Each half of a pipe-blasting chamber is glued together from two lengths, and the glued lap stands where the jets' rebound strikes first. It needs its own shield.

- The lap's inner face has a radius of 76 mm and runs from x −306 to −274 along the pipe.
- Behind it, a 6 mm rubber liner ends at x −306, flush at radius 76. The joint between them must be covered too.
- Openings in that liner, through which nozzles are changed, reach forward to x −321 and stay free.
- The pipe's surface is at radius 44.5 mm.
- The shield also has to cover the seams between the halves, yet let them open; both halves take the same piece.
- 80 a year.

A plain strip does it: 4 mm natural rubber, cut from sheet, bent and glued in.

It runs from x −320 to −274. That covers the whole lap and 14 mm of the liner behind it, so the joint lies under unbroken rubber, and it stops 1 mm short of the nozzle openings. Its inner radius is 72 mm, far from the pipe.

The strip spans 179.5° and starts 6° past the seam, so its other end reaches 5.5° over the opposite seam. Two equal strips, one turned by half a circle, therefore shield both seams, with half a degree left between their ends for closing.

CAD program (build123d, mm):

```python
"""Lap liner."""

from functools import cache
from build123d import *

SHELL_BORE_R = 82
LAP_X = -298
LAP_LENGTH = 24
LAP_ROOT = 8
LAP_WALL = 6
BULKHEAD = 9
REAR_BULKHEAD_X = -434
FRONT_BULKHEAD_X = -165
QUARTERS = {1: (45, 135), -1: (225, 315)}  # the angles of the branches in the upper and the lower half
SEAL_T = 3
RETAINER_T = 2
LINER_T, LINER_X = 4, (LAP_X + LAP_LENGTH, FRONT_BULKHEAD_X - 2 * SEAL_T - RETAINER_T)
BLAST_LINER_X = (REAR_BULKHEAD_X + BULKHEAD + SEAL_T + RETAINER_T, LAP_X - LAP_ROOT)  # as thick as the lap, so that no step faces the rebound
JET_WINDOW_X, JET_WINDOW_HALF = (-401, -321), 22
LAP_LINER_X = (JET_WINDOW_X[1] + 1, LINER_X[0])
LINER_START, LINER_SPAN, LINER_NOTCH = 6, 179.5, 13.5  # degrees; each liner laps over one seam and shields its gasket
KEEL_WINDOWS = ((-405, -330), (-222, -178))
CUT = Mode.SUBTRACT
X = Vector(1, 0, 0)


def arc_band(r0, r1, a0, a1, plane=Plane.XY):
    with BuildSketch(plane) as sketch:
        with BuildLine():
            outer = CenterArc((0, 0), r1, a0, a1 - a0)
            inner = CenterArc((0, 0), r0, a0, a1 - a0)
            Line(outer @ 0, inner @ 0)
            Line(outer @ 1, inner @ 1)
        make_face()
    return sketch.sketch


def sleeve(xs, r0, r1, a0, a1, mode=Mode.ADD):
    """Part of a tube about the pipe."""
    extrude(arc_band(r0, r1, a0, a1, Plane.YZ.offset(xs[0])), xs[1] - xs[0], dir=X, mode=mode)


JET_WINDOWS = [(JET_WINDOW_X, a, JET_WINDOW_HALF) for a in QUARTERS[1]]
LINERS = {"Upper blast liner": (BLAST_LINER_X, SHELL_BORE_R, LAP_WALL, JET_WINDOWS),
          "Lower blast liner": (BLAST_LINER_X, SHELL_BORE_R, LAP_WALL, [*JET_WINDOWS, (KEEL_WINDOWS[0], 90, LINER_NOTCH)]),
          "Lap liner": (LAP_LINER_X, SHELL_BORE_R - LAP_WALL, LINER_T, []),
          "Upper liner": (LINER_X, SHELL_BORE_R, LINER_T, []),
          "Lower liner": (LINER_X, SHELL_BORE_R, LINER_T, [(KEEL_WINDOWS[1], 90, LINER_NOTCH)])}


def liner(name):
    xs, outer, t, windows = LINERS[name]
    with BuildPart() as part:
        sleeve(xs, outer - t, outer, LINER_START, LINER_START + LINER_SPAN)
        for length, angle, half in windows:
            sleeve(length, outer - t - 1, outer + 1, angle - half, angle + half, CUT)
    return part.part


@cache
def make_lap_liner():
    """Covers the lap and its joint with the blast liner, where the jets' rebound strikes first."""
    return liner("Lap liner")


result = make_lap_liner()
```
